Two 12 mm hydraulic hoses and a thin switch lead pass a pivot on our welding positioner, and they would rub on its 90 mm sleeve. Design something that holds them off.

It belongs to the tilting carrier, between two of its steel plates whose inner faces are 180 mm apart. The datum is the pivot's axis with the carrier level. The hoses lean in from behind and need guiding from 15 degrees above the rearward horizontal to 60 degrees below it. They may not bend tighter than 75 mm at their centre line. A grease nipple on the sleeve points straight down; leave 20 degrees open on either side of it.

The only load is the hoses' own springiness, but they slide a little with every tilt, in grinding dust. Two per machine, so 40 a year.

The hoses need a smooth curved surface, concentric with the pivot, that has no edge under them. A strip of 3 mm S355, laser cut and rolled, gives that and can be welded straight to the carrier's plates. It is 180 mm wide, so it spans the gap and is held along both curved edges.

Its outside radius is 75 mm. A 12 mm hose lying on it bends at 75 + 6 = 81 mm, above the 75 allowed. The inside radius of 72 leaves 27 mm to the sleeve.

The strip covers 85 degrees, from 20 above the rearward horizontal to 65 below. That is 5 degrees more than the guided arc at each end, so the hoses do not bear on a cut edge. The lower end stops 25 degrees short of straight down, which keeps the way to the nipple open.

CAD program (CadQuery, mm):

```python
"""Hose saddle. Drawn with its upper end at the bottom, on the origin; the pivot's axis runs along Y at z = 75."""

import cadquery as cq

CHEEK = 20
GAP = 5
CHEEK_IN = 65
CARRIER_IN = CHEEK_IN + CHEEK + GAP  # half the gap between the carrier's plates
SADDLE_R = 72
SADDLE_ANGLE = 85
SHROUD_T = 3

radius = SADDLE_R
width = 2 * CARRIER_IN
angle = SADDLE_ANGLE

rolled = (
    cq.Workplane("YZ")
    .rect(width, SHROUD_T, centered=False)
    .revolve(angle, (0, radius + SHROUD_T), (-1, radius + SHROUD_T))
)

result = rolled
```
